The bearing that carries a robot's tool is held in a steel housing by its outer ring, 80 mm across, and this part must keep that ring down against a tilting moment of 310 N m and a thrust of 1.2 kN at peak. With the ring's exposed face as datum, the housing has an M84 × 1 internal thread from 2 mm upward; the inner ring, 63.8 mm across, and a plate of 60 mm above it both turn inside; and the thin floor of a reducer's cup turns 6.7 mm above the datum. It works in grease, is fitted once from the cup's side, and is needed 1,500 times a year.

The housing offers a thread right round the bearing, so the ring itself is the screw. It is turned from hollow C45 bar and threaded M84 × 1.

It is 5.7 mm high and stays 1 mm below the cup's floor. A plain nose, 79.5 mm across and 1.5 mm long, reaches past the thread's start and presses only on the bearing ring. The 69 mm bore clears the inner ring by 2.6 mm all round.

About 3 mm of full thread engages. Spread round the ring, the moment acts like 2 × 310 N m / 37 mm = 16.8 kN; with the thrust that makes 18 kN. Over half the thread's cylinder, π × 84 × 3 / 2 = 396 mm², the shear is 45 MPa.

Four 3 mm holes, 3 mm deep, take a pin spanner from above. Thread lock keeps the setting.

CAD program (build123d, mm):

```python
"""Lock ring. Z points up, toward the cup; the bearing ring's exposed face, the datum, lies at z = -89."""

import math
from build123d import *

def circle(radius, angles, centre=(0, 0)):
    return [(centre[0] + radius * math.cos(math.radians(a)), centre[1] + radius * math.sin(math.radians(a))) for a in angles]


TILT_BEARING = OUTPUT_BEARING = (50, 80, 13)
OUTPUT_BEARING_Z = -102
OUTPUT_BEARING_TOP = OUTPUT_BEARING_Z + OUTPUT_BEARING[2]
LOCK_THREAD, LOCK_TOP, LOCK_RELIEF, LOCK_BORE, LOCK_HOLES, LOCK_HOLE_D = (84, 1), -83.3, 2, 69, circle(38, (0, 90, 180, 270)), 3


def contour(*corners):
    """Radius and height round a turned section, from its corners: diameter, height and, where it has one, a chamfer."""
    points = [Vector(c[0] / 2, c[1]) for c in corners]
    out = []
    for k, (corner, here) in enumerate(zip(corners, points)):
        beside = (points[k - 1], points[(k + 1) % len(points)])
        out += [here + (p - here).normalized() * corner[2] for p in beside] if len(corner) > 2 else [here]
    return [(round(p.X, 4), round(p.Y, 4)) for p in out]


def section(points):
    return Face(Wire.make_polygon([(r, 0, z) for r, z in points]))


def turn(points, mode=Mode.ADD):
    revolve(section(points), axis=Axis.Z, mode=mode)


def sink(places, points):
    """Cuts a turned hollow at each place; the places lie on the work plane of the caller."""
    with Locations(*places):
        add(Solid.revolve(section(points), 360, Axis.Z), mode=Mode.SUBTRACT)


def bored(d, depth, above=1, lead_in=0):
    mouth = [(d + 2 * lead_in, above), (d + 2 * lead_in, 0), (d, -lead_in)] if lead_in else [(d, above)]
    return contour((0, above), *mouth, (d, -depth), (0, -depth))


def lock_ring_contour():
    nose, step = OUTPUT_BEARING[1] - 0.5, OUTPUT_BEARING_TOP + LOCK_RELIEF - 0.5
    return contour((LOCK_BORE, LOCK_TOP), (LOCK_THREAD[0], LOCK_TOP, 0.6), (LOCK_THREAD[0], step, 0.6), (nose, step), (nose, OUTPUT_BEARING_TOP), (LOCK_BORE, OUTPUT_BEARING_TOP))


LOCK_HOLE_DEPTH = 3

with BuildPart() as ring:
    turn(lock_ring_contour())
    sink([(*p, LOCK_TOP) for p in LOCK_HOLES], bored(LOCK_HOLE_D, LOCK_HOLE_DEPTH))

result = ring.part
```
